The rear camera of a firefighting robot, about 1 kg with its round housing, has to stand on the tapered intake of the fan duct. Take as datum the centre of the camera's flat back: 372 mm above the duct's axis and 135 mm to its left, with the back turned 50° about the vertical from square to the duct, so that the camera looks rearward and left. The intake's outside radius falls evenly from 345 mm at 175 mm ahead of the datum to 322 mm at 125 mm behind it. The camera has one central M8 thread, and its 7 mm lead comes out 24 mm below that. Expect vibration and spray. One goes on each robot, 40 a year.

One flat plate behind the camera can reach down to the duct and be welded there, so nothing needs folding. It is cut from 4 mm stainless steel, which welds to the stainless intake.

The plate is 44 mm wide and about 94 mm tall, and the camera housing hides most of it. Because it stands at 50° and to one side of the top of a round duct, one corner of its foot meets the duct about 9 mm lower than the other. The foot is therefore cut on a slope, which the laser does for nothing and which saves grinding at assembly.

A 9 mm hole on the camera's axis takes the M8 screw. A 12 mm hole 24 mm below it leaves room for a grommet round the lead, so the cut edge can't chafe it. The upper corners are rounded to 10 mm.

CAD program (CadQuery, mm):

```python
"""Camera bracket. Its foot is cut to the slope of the intake.

The origin is on the camera's axis, in the face away from the camera. Y is up, and the camera's flat back lies on z = 4.
"""

import math
import cadquery as cq

BARREL_R = 345
INTAKE_R = 322
INTAKE_S = 1190
END_S = 1490
CAMERA_AT, CAMERA_TURN = (-135, 372, 1365), 50
CAMERA_LEAD = (0, -24)
LEAD_GROMMET = 12
VANE_T = 4
CLEARANCE = {4: 4.5, 5: 5.5, 6: 6.6, 8: 9, 10: 11, 12: 13.5, 16: 17.5, 20: 22}

CAMERA = cq.Location(CAMERA_AT, (0, 1, 0), -CAMERA_TURN)

feet = [(CAMERA * cq.Location((x, 0, -VANE_T))).toTuple()[0] for x in (-22, 22)]
radii = [BARREL_R + 0.4 - (BARREL_R - INTAKE_R) * (z - INTAKE_S) / (END_S - INTAKE_S) for _, _, z in feet]
low, high = [math.sqrt(r**2 - x**2) - y for r, (x, y, _) in zip(radii, feet)]

result = (
    cq.Workplane("XY")
    .polyline([(-22, 22), (22, 22), (22, high), (-22, low)])
    .close()
    .extrude(VANE_T)
    .edges("|Z and >Y")
    .fillet(10)
    .faces(">Z")
    .workplane(origin=(0, 0, 0))
    .pushPoints([(0, 0)])
    .hole(CLEARANCE[8])
    .pushPoints([CAMERA_LEAD])
    .hole(LEAD_GROMMET)
)
```
